People open a tea urn's tap by pushing this part sideways, and some lean on it. It is fixed for good on a steel stud that screws into the tap's hub. Distances are from the hub's seat face, outwards.
- Stud: 5.35 mm shank ending at 43 mm; collar 9 mm across from 0 to 2 mm; groove 4.6 mm across from 36 to 38 mm; knurl from 6 to 22 mm.
- Hub: round, 14.5 mm across. The seat lies in a round recess 11.8 mm across, open at both sides; its rims above and below stand 1.4 mm in front of the seat face. Only the stud's collar may touch the hub.
- Room: 59 mm outwards.
- Loads: 20 N sideways and 150 N downwards, both at 41.2 mm.
- The hub reaches 100 °C; the hand must stay comfortable.
- 30,000 a year.

Heat rules out bare metal and the softer plastics. The grip is black phenolic, which keeps its shape at 100 °C and conducts little heat, moulded straight over the stud so that it fills the knurl and groove.

A spigot 11.5 mm across and 1.3 mm long reaches into the hub's recess and covers most of the collar, with 1.25 mm of phenolic round the steel. It stops 0.3 mm short of the seat face, so the collar alone clamps on the hub.

The outside is 13 mm at the root and 12.3 mm at the waist, then widens to 16.6 mm near the end, which keeps fingers from slipping off. This waist means the mould must part along the grip's axis. The long stud keeps the wall between about 3.5 and 5.5 mm along most of the shank, so it cures evenly.

The grip is 49.5 mm long without the spigot and ends 51.1 mm from the seat. A 3 mm edge radius and a 10 mm crown suit the palm.

CAD program (CadQuery, mm):

```python
"""Grip. Its origin is the root, 1.6 mm outwards from the hub's seat face; +Z points outwards."""

from math import asin, cos, sin
import cadquery as cq

LEVER_X = 5.6
GRIP_L, GRIP_ROOT_D, GRIP_D, GRIP_CROWN_R, GRIP_EDGE_R = 49.5, 13, 16.6, 10, 3
WAIST_D, WAIST_Z, WAIST_R, GRIP_LIP_R = 12.3, 2.5, 15, 0.3
SPIGOT_D, SPIGOT_L = 11.5, 1.3  # covers the stud's collar in the spot face
STUD_D, STUD_PITCH, STUD_OUT, STUD_IN, STUD_CHAMFER = 6, 1, 8.5, 43, 0.5  # M6, class 10.9
STUD_COLLAR_D, STUD_COLLAR_T, STUD_RUN_OUT, STUD_ROOT_R = 9, 2, 1.5, 0.3
STUD_PROUD = 0.3  # the collar stands out of the grip, and keeps the phenolic off the hub
ANCHOR_D, ANCHOR_Z, ANCHOR_W = 4.6, 36, 2  # groove that keys the stud in the grip
STUD_SHANK_D = STUD_D - 0.65 * STUD_PITCH
GRIP_X = LEVER_X + STUD_PROUD + SPIGOT_L
CROWN_ANGLE = asin((GRIP_D / 2 - GRIP_EDGE_R) / (GRIP_CROWN_R - GRIP_EDGE_R))
GRIP_WIDEST_Z = GRIP_L - GRIP_CROWN_R + (GRIP_CROWN_R - GRIP_EDGE_R) * cos(CROWN_ANGLE)


def make_stud():
    shank, crest, collar = STUD_SHANK_D / 2, STUD_D / 2, STUD_COLLAR_D / 2
    return (
        cq.Workplane("XZ")
        .moveTo(0, -STUD_OUT)
        .lineTo(crest - STUD_CHAMFER, -STUD_OUT)
        .lineTo(crest, -STUD_OUT + STUD_CHAMFER)
        .lineTo(crest, -STUD_RUN_OUT)
        .lineTo(shank, -STUD_RUN_OUT)
        .lineTo(shank, -STUD_ROOT_R)
        .radiusArc((shank + STUD_ROOT_R, 0), STUD_ROOT_R)
        .lineTo(collar, 0)
        .lineTo(collar, STUD_COLLAR_T)
        .lineTo(shank + STUD_ROOT_R, STUD_COLLAR_T)
        .radiusArc((shank, STUD_COLLAR_T + STUD_ROOT_R), STUD_ROOT_R)
        .lineTo(shank, ANCHOR_Z)
        .lineTo(ANCHOR_D / 2, ANCHOR_Z)
        .lineTo(ANCHOR_D / 2, ANCHOR_Z + ANCHOR_W)
        .lineTo(shank, ANCHOR_Z + ANCHOR_W)
        .lineTo(shank, STUD_IN)
        .lineTo(0, STUD_IN)
        .close()
        .revolve(360, (0, 0, 0), (0, 1, 0))
    )


root, waist, widest = (GRIP_ROOT_D / 2, 0), (WAIST_D / 2, WAIST_Z), (GRIP_D / 2, GRIP_WIDEST_Z)
brow = (GRIP_CROWN_R * sin(CROWN_ANGLE), GRIP_L - GRIP_CROWN_R * (1 - cos(CROWN_ANGLE)))
grip = (
    cq.Workplane("XZ")
    .moveTo(0, -SPIGOT_L)
    .lineTo(SPIGOT_D / 2, -SPIGOT_L)
    .lineTo(SPIGOT_D / 2, 0)
    .lineTo(*root)
    .radiusArc(waist, WAIST_R)
    .lineTo(*widest)
    .radiusArc(brow, -GRIP_EDGE_R)
    .radiusArc((0, GRIP_L), -GRIP_CROWN_R)
    .close()
    .revolve(360, (0, 0, 0), (0, 1, 0))
    .edges("%CIRCLE")
    .filter(lambda e: abs(e.radius() - GRIP_ROOT_D / 2) < 1e-4)
    .fillet(GRIP_LIP_R)
    .cut(make_stud().translate((0, 0, LEVER_X - GRIP_X)))
)

result = grip
```
